- Cross member in the base of a wheeled deck cradle for an underwater robot. One lies at the front, one at the rear.
- Datum: mid-length, on the underside, 200 mm above the floor.
- It joins two side members, 80 mm high, whose inner faces are 1,080 mm either side.
- The side members stand on castors, whose middles are 1,115 mm either side. Their plates, welded on beneath, lap 17 mm under each end of the beam.
- The front one carries two steel legs on top, 828 mm either side, each with a foot of 66 x 80 mm centred 11 mm behind the beam's middle.
- The rear one meets two square tubes, 80 mm wide, against its front face, also 828 mm either side.
- Worst load: the whole robot, 3.9 kN, on one beam, half at each of those places.
- Everything is joined for good and then painted as one.
- Wet, salty deck; no water may stand inside.
- Yearly: 60.

Rectangular steel tube, 100 x 80 x 3 mm in S235, is cheap, welds well and matches the side members' height. Laid flat, its 100 mm width holds the leg's whole foot, though that stands off centre. The beam is sawn square to 2,160 mm and welded all round at its ends. Beneath, the weld is ground flush, so that the castor's plate lies flat.

Half the robot's weight acts 287 mm inward of each castor, so the beam bends with 1,950 N × 0.287 m = 560 N m. The section modulus is 26.6 cm³. That gives 21 MPa, less than a tenth of the yield, and leaves plenty for a hard landing by crane. The middle sinks by about 1.5 mm.

The beam has no holes, and its end welds shut it tight. The paint does not reach the inside, and salt water that ran in by a hole on top would rust it from within, even if another beneath drained it. No part of the cradle needs a hole here.

The part in CadQuery (millimetres):

```python
"""Base beam. It has no holes: its end welds shut it tight, as the paint does not reach the inside.

The origin is the middle of one end: Z runs along the beam, Y up and X to the rear. The brief's datum lies at (0, -40, 1080).
"""

import cadquery as cq

BASE_HALF = 1160
TUBE = 80
TUBE_WALL = 3
BEAM_W = 100
LENGTH = 2 * (BASE_HALF - TUBE)
TUBE_CORNER = 5

bore = (
    cq.Workplane("XY")
    .rect(BEAM_W - 2 * TUBE_WALL, TUBE - 2 * TUBE_WALL)
    .extrude(LENGTH)
    .edges("|Z")
    .fillet(TUBE_CORNER - TUBE_WALL)
)

result = (
    cq.Workplane("XY")
    .rect(BEAM_W, TUBE)
    .extrude(LENGTH)
    .edges("|Z")
    .fillet(TUBE_CORNER)
    .cut(bore)
)
```
